On top of a robot's turning shaft in vacuum, this part carries the bracket of a second arm. Datum is the shaft's axis and top face. The shaft's head is 56 mm across, with six M4 threads on a 47 mm circle from 0°, and a 3 mm dowel at (0, 23.5). A liner, 32 by 39 mm, must be kept in the shaft's end, while an inner head of 30 mm turns through. The bracket's foot stands at height 7 and reaches 68 mm out. Its M4 screws are at (-27.37, 21.95), (-46.16, 28.79), (-23.26, 33.23) and (-42.06, 40.07), and its 3 mm dowels at (-36.77, 25.37) and (-32.66, 36.65). Another arm sweeps past at height 9. A crash passes 17 N·m about the axis. Yearly need: 300.

A disc with a short hub does this, turned from 6061 and then drilled and reamed.

- **Disc, 146 by 5 mm.** Its 73 mm radius holds the whole foot, and the bracket's screws get 5 mm of M4 thread.
- **Hub, 62 mm outside.** It reaches 3 mm down over the 56 mm head and centres the collar there. The screws then only clamp.
- **Bore 31 mm.** The inner head turns with 0.5 mm of room, and the collar still covers the liner from 32 mm outward.
- **Screw seats 4.4 mm deep.** An M4 head of 4 mm ends 0.4 mm under the top face, clear of the arm above. 2.6 mm of metal stays under each head.
- **Dowels.** All three holes are 2.98 mm, so the pins press in here and slide in the neighbours. If the shaft's dowel alone took the crash, it would see 17/0.0235 = 723 N, or about 100 MPa of shear.

The model, in OpenSCAD:

```openscad
// Collar. The shaft's top face lies at z = -6 here, so a height in the brief is z + 6.

$fn = 96;
eps = 0.01;

CLEARANCE = 4.5;    // M4
COUNTERBORE = 8;
PRESS = 0.02;

function polar(radius, angle, centre = [0, 0]) = centre + radius * [cos(angle), sin(angle)];

function bolt_circle(radius, count, start = 0) =
    [for (k = [0 : count - 1]) polar(radius, start + 360 * k / count)];

function turned_by(points, angle, origin = [0, 0]) =
    [for (p = points) polar(p[1], angle + 90, polar(p[0], angle, origin))];

MIDDLE_TOP = -6;
MIDDLE_HEAD_D = 56;
COLLAR_D = 146;
COLLAR_TOP = 1;
COLLAR_END = -4;
COLLAR_HUB_D = 62;
COLLAR_HUB_END = -9;
COLLAR_BORE = 31;
COLLAR_SCREWS = bolt_circle(23.5, 6);
COLLAR_DOWEL = [polar(23.5, 90)];
COLLAR_SEAT = -3.4;
SPAN = 46;
IDLER_TURN = -20;
IDLER_SCREWS = [for (x = [-10, 10], y = [27, 39]) [x, y]];
IDLER_DOWELS = [[0, 27], [0, 39]];

function toward(a, b, distance) = a + (b - a) / norm(b - a) * distance;
function flat(p) = [p[0], p[1]];

// Half a section through a round piece: [radius, height], and a chamfer as a third number.
module section(points) {
    count = len(points);
    polygon([
        for (k = [0 : count - 1])
            let (p = points[k], here = flat(p))
                each len(p) == 3
                    ? [for (n = [k + count - 1, k + 1]) toward(here, flat(points[n % count]), p[2])]
                    : [here]
    ]);
}

module turn(points) {
    rotate_extrude($fn = 360) section(points);
}

// A through hole at each place, from z0 up to z1.
module bore(d, z0, z1, at) {
    for (p = at)
        translate([p[0], p[1], z0 - eps])
            cylinder(d = d, h = z1 - z0 + 2 * eps);
}

module counterbored(seat, z0, z1, at) {
    bore(CLEARANCE, z0, z1, at);
    for (p = at)
        translate([p[0], p[1], seat])
            cylinder(d = COUNTERBORE, h = z1 - seat + eps);
}

module collar() {
    difference() {
        turn([
            [COLLAR_BORE / 2, COLLAR_TOP, 0.5],
            [COLLAR_D / 2, COLLAR_TOP, 0.8],
            [COLLAR_D / 2, COLLAR_END, 0.5],
            [COLLAR_HUB_D / 2, COLLAR_END],
            [COLLAR_HUB_D / 2, COLLAR_HUB_END, 0.3],
            [MIDDLE_HEAD_D / 2, COLLAR_HUB_END, 0.5],
            [MIDDLE_HEAD_D / 2, MIDDLE_TOP],
            [COLLAR_BORE / 2, MIDDLE_TOP, 0.5]
        ]);
        counterbored(COLLAR_SEAT, MIDDLE_TOP, COLLAR_TOP, COLLAR_SCREWS);
        bore(3 - PRESS, MIDDLE_TOP, COLLAR_TOP, COLLAR_DOWEL);
        bore(4, COLLAR_END, COLLAR_TOP, turned_by(IDLER_SCREWS, IDLER_TURN, [-SPAN, 0]));
        bore(3 - PRESS, COLLAR_END, COLLAR_TOP, turned_by(IDLER_DOWELS, IDLER_TURN, [-SPAN, 0]));
    }
}

collar();
```
